Each cover screw on our vehicle radio sits in a dimple of the painted sheet, and water must not creep in past it. Design the piece that fills the space between screw and dimple. Taking the cover's outer face as zero, the dimple is a 90 degree cone, 9.7 mm across at the face and 6.5 mm at its floor, 1.6 mm down, with a 3.6 mm hole. The screw is an M3 with a 90 degree countersunk head, 5.5 mm across, whose edge is a 0.4 mm high cylinder. It is tightened to 0.35 N·m, and head and piece must end flush. The radio lives at -30 to 50 °C, and its body warms in use. There are twelve in a radio, so 120,000 a year.

At 120,000 a year a moulded ring costs little, and plastic beds into the painted dimple where a metal ring would not. I take PA6 with 30% glass, because it must hold the screw's clamp for years.

Outside, the ring follows the dimple's cone up to 0.5 below the face. There it turns into a straight rim, 8.7 across, since a cone run out to the face would end in a sharp edge. Inside are a 3.3 bore, a 90 degree seat and a 5.7 recess for the head's edge, which brings the head flush.

The head tries to wedge the ring open, but the dimple's wall backs it. I estimate 32 MPa at full torque; creep on a warm radio is to be tested.

A flat, 0.5 inside the rim, takes the mould's gate, so that its stub can't hold the ring off the dimple. There are no undercuts.

The part in CadQuery (millimetres):

```python
"""Spacer. Seals a cover screw. It fills the dimple, whose wall takes the head's wedging; 0.35 Nm puts 32 MPa on it."""

import cadquery as cq

DIMPLE = 6.5
DIMPLE_DEEP = 1.6

bore, seat, rim, gate_flat = 1.65, 2.75, DIMPLE / 2 + DIMPLE_DEEP - 0.5, 0.5
spacer = (
    cq.Workplane("XZ")
    .polyline([
        (bore, -DIMPLE_DEEP),
        (DIMPLE / 2, -DIMPLE_DEEP),
        (rim, -0.5),
        (rim, 0),
        (seat + 0.1, 0),
        (seat + 0.1, -0.3),
        (bore, bore - seat - 0.4),
    ])
    .close()
    .revolve(360, (0, 0, 0), (0, 1, 0))
)
# a flat on the rim keeps the gate's vestige off the cover
spacer = spacer.cut(
    cq.Workplane("YZ", origin=(rim - gate_flat, 0, 0))
    .rect(2 * rim, 4 * DIMPLE_DEEP)
    .extrude(2 * gate_flat)
)

result = spacer
```
